- Last wheel and output shaft of a model-car servo; turns the steering horn.
- Datum: wheel's underside, z up, in mm.
- Horn: 25-tooth spline, Ø5.9, top at z=15.1; 3 mm self-tapping screw, 8 long.
- Ball bearing 6×10×2.5 from z=8.3; only its inner ring (to Ø7) may be touched. The case hole above is Ø6.3.
- Fixed bronze bush, Ø8, up to z=2.2, centres the lower end.
- Sensor shaft Ø3 with flats 1.6 apart from z=1.9 to 5.3, facing ±x at mid-travel: to be turned without play, but not to centre the gear.
- Driver: 9 teeth, module 0.6, shifted 0.3, tips Ø7, 11.0 away towards -x, z=0 to 5.1. Ratio 3:1, backlash 0.03. Above it turns a Ø14.9 wheel.
- Fixed stops end the travel at ±97° from +x; outside radius 5.4, above z=5.0, their faces lie 1.3 beyond those radial lines.
- Stall: 0.64 N m, 32 N sideways at z=14.1.
- Grease, damp; 50,000 yearly.

Wheel, shaft, spline and stop lug are one moulding, so no joint has to carry the 0.64 N m. PA6-GF30 bears the tooth load at a stall. At the spline's root, round the screw hole, the torque gives only about 20 MPa.

The wheel is 4.7 mm thick, with 27 teeth of module 0.6. It is dished from above and recessed from below for the bush, which leaves a web of 1.25 mm and less bulk to sink. The recess has 0.07 mm of play on the bush. A 6.6 mm collar bears on the bearing's inner ring alone, and the journal is 5.96 mm, so the bearing slips off for service.

The sensor's slot is 3.4 mm long for a 3 mm shaft, so the blade can float along it. Across the flats, four slim ribs stand 1.52 mm apart and crush as the 1.6 mm blade enters. The lug is 2.6 mm wide, reaches out to 7.3 mm and overlaps the stops by 1.6 mm in height.

The part in build123d (millimetres):

```python
"""Output gear."""

import math
from build123d import *

EDGE_R = 0.3
LEAD_IN = 0.3
PRESSURE_ANGLE = 20
OUTPUT_CENTRES = 11.0
BACKLASH_4 = 0.03


def involute(angle):
    return math.tan(angle) - angle


def wheel(pinion, teeth, centres, backlash, tip_d, root_d):
    """The toothing that runs with a pinion at that centre distance; its shift leaves the backlash."""
    module, pinion_teeth, pinion_shift = pinion[:3]
    alpha, mean_teeth = math.radians(PRESSURE_ANGLE), (pinion_teeth + teeth) / 2
    working = math.acos(module * mean_teeth * math.cos(alpha) / centres)
    shifts = mean_teeth * (involute(working) - involute(alpha) - backlash / 2 / centres) / math.tan(alpha)
    return module, teeth, shifts - pinion_shift, tip_d, root_d


PINION_3 = (0.6, 9, 0.3, 7.0, 4.35)
OUTPUT_WHEEL = wheel(PINION_3, 27, OUTPUT_CENTRES, BACKLASH_4, 17.3, 14.7)
GEAR_3_Z = 27.7
OUTPUT_Z, OUTPUT_FACE = GEAR_3_Z, 4.7
END_PLAY = 0.25
CRUSH_GRIP = 0.04
DISH_R, DISH_DEPTH = 5.7, 1.0  # coring of the output gear
SPLINE_TEETH, SPLINE_D, SPLINE_ROOT_D, SPLINE_TOP = 25, 5.9, 5.5, 42.8  # 25T servo horn spline
HORN_HOLE_D, HORN_HOLE_DEPTH = 2.5, 7.0  # for the 3 mm self-tapping horn screw
BEARING_BORE = 6
BEARING_W = 2.5
BEARING_Z = 36.0
JOURNAL_PLAY = 0.04
COLLAR_D = 6.6
BUSH_D = 8
BUSH_H = 2.5
BUSH_Z = 27.4
BUSH_PLAY = 0.07
LUG_W = 2.6
LUG_R = 7.3
LUG_H = 1.9
POCKET_PLAY = 0.1
POT_SHAFT_D = 3
POT_BLADE_T = 1.6
POT_SHAFT_TOP = 33.0
POT_SLOT_L = 3.4  # the blade floats along its slot, so that only bearing and bush centre the output gear
BLADE_RIB_R = 0.2  # slim ribs, which crush under a light push; the width across them is held within 0.05


def up(z):
    """A level sketch plane whose features grow upward."""
    return Plane.XY.offset(z)


def polar(r, angle):
    return r * math.cos(angle), r * math.sin(angle)


def toothing(module, teeth, shift, tip_d, root_d, gap_first=False):
    """Involute spur teeth with fully rounded roots. A tooth lies on +X, or a gap if gap_first."""
    alpha, step = math.radians(PRESSURE_ANGLE), 2 * math.pi / teeth
    base_r = module * teeth / 2 * math.cos(alpha)
    tip_r, root_r = tip_d / 2, root_d / 2

    def half(r):
        """Half the tooth's angle at that radius."""
        at_pitch = (math.pi / 2 + 2 * shift * math.tan(alpha)) / teeth
        return at_pitch + involute(alpha) - involute(math.acos(min(base_r / r, 1)))

    round_r = 0
    for _ in range(20):  # the root's round grows until it touches both flanks
        round_r = min(root_r + round_r, base_r) * (step / 2 - half(root_r + round_r))
    roll = math.sqrt(max((root_r + round_r) ** 2 - base_r ** 2, 0)) - round_r
    foot_r = math.hypot(base_r, roll) if roll > 0 else min(math.sqrt(root_r * (root_r + 2 * round_r)), base_r)
    start_r = max(base_r, foot_r)

    radii = [start_r + (tip_r - start_r) * (k / 4) ** 1.5 for k in range(5)]
    edges = []
    for k in range(teeth):
        mid = step * (k + gap_first / 2)
        for side in (-1, 1):
            edges.append(Edge.make_spline([polar(r, mid + side * half(r)) for r in radii]))
            if foot_r < base_r:
                edges.append(Edge.make_line(*(polar(r, mid + side * half(r)) for r in (foot_r, base_r))))
        edges.append(Edge.make_three_point_arc(*(polar(tip_r, mid + side * half(tip_r)) for side in (-1, 0, 1))))
        edges.append(Edge.make_three_point_arc(polar(foot_r, mid + half(foot_r)), polar(root_r, mid + step / 2),
                                               polar(foot_r, mid + step - half(foot_r))))
    return Face(Wire(edges))


collar, top = BEARING_Z - OUTPUT_Z, SPLINE_TOP - OUTPUT_Z
journal, recess = collar + BEARING_W, BUSH_Z + BUSH_H + END_PLAY - OUTPUT_Z
journal_r, recess_r = (BEARING_BORE - JOURNAL_PLAY) / 2, (BUSH_D + BUSH_PLAY) / 2
with BuildPart() as gear:
    # Spline, with a lead-in for the horn
    step = math.pi / SPLINE_TEETH
    flank_r = (SPLINE_D + SPLINE_ROOT_D) / 4
    with BuildSketch(up(journal)):
        with BuildLine():
            for k in range(2 * SPLINE_TEETH):  # round crests and round roots in turn
                ThreePointArc(polar(flank_r, step * (k - 0.5)), polar((SPLINE_D, SPLINE_ROOT_D)[k % 2] / 2, step * k), polar(flank_r, step * (k + 0.5)))
        make_face()
    extrude(amount=top - journal)
    with BuildSketch(Plane.XZ):
        Polygon((SPLINE_ROOT_D / 2 - 0.1, top), (SPLINE_D / 2 + 0.1, top - 0.45), (SPLINE_D / 2 + 0.1, top), align=None)
    revolve(axis=Axis.Z, mode=Mode.SUBTRACT)

    # Dished wheel, collar, journal and stop lug
    web = OUTPUT_FACE - DISH_DEPTH
    extrude(toothing(*OUTPUT_WHEEL), amount=OUTPUT_FACE, dir=(0, 0, 1))
    with BuildSketch(Plane.XZ):
        Polygon((0, OUTPUT_FACE), (COLLAR_D / 2 + 0.05, OUTPUT_FACE), (COLLAR_D / 2, collar), (journal_r, collar), (journal_r, journal - 0.2),
                (SPLINE_D / 2 + 0.01, journal), (0, journal), align=None)
    revolve(axis=Axis.Z)
    with BuildSketch(Plane.XZ) as dish:
        Polygon((COLLAR_D / 2 + 0.05, OUTPUT_FACE), (COLLAR_D / 2 + 0.1, web), (DISH_R - 0.2, web), (DISH_R, OUTPUT_FACE), align=None)
        fillet(dish.vertices().group_by(Axis.Y)[0], EDGE_R)
    revolve(axis=Axis.Z, mode=Mode.SUBTRACT)
    with BuildSketch(up(web)):
        Rectangle(LUG_R, LUG_W, align=(Align.MIN, Align.CENTER))
        Circle(LUG_R, mode=Mode.INTERSECT)
    extrude(amount=DISH_DEPTH + LUG_H)

    # From below: recess for the bush, and the slot for the sensor's blade
    with BuildSketch(Plane.XZ):
        Polygon((0, 0), (recess_r + LEAD_IN, 0), (recess_r, LEAD_IN), (recess_r, recess), (0, recess), align=None)
    revolve(axis=Axis.Z, mode=Mode.SUBTRACT)
    with BuildSketch(up(recess)):
        RectangleRounded(POT_BLADE_T + 2 * POCKET_PLAY, POT_SLOT_L, EDGE_R)
        with GridLocations(POT_BLADE_T + 2 * (BLADE_RIB_R - CRUSH_GRIP), POT_SHAFT_D / 2, 2, 2):
            Circle(BLADE_RIB_R, mode=Mode.SUBTRACT)  # two ribs on each flat leave the sensor no lost motion
    extrude(amount=POT_SHAFT_TOP + END_PLAY + 0.3 - OUTPUT_Z - recess, mode=Mode.SUBTRACT)
    with Locations((0, 0, top)):
        CounterSinkHole(HORN_HOLE_D / 2, HORN_HOLE_D / 2 + 0.25, HORN_HOLE_DEPTH, 90)

result = gear.part
```
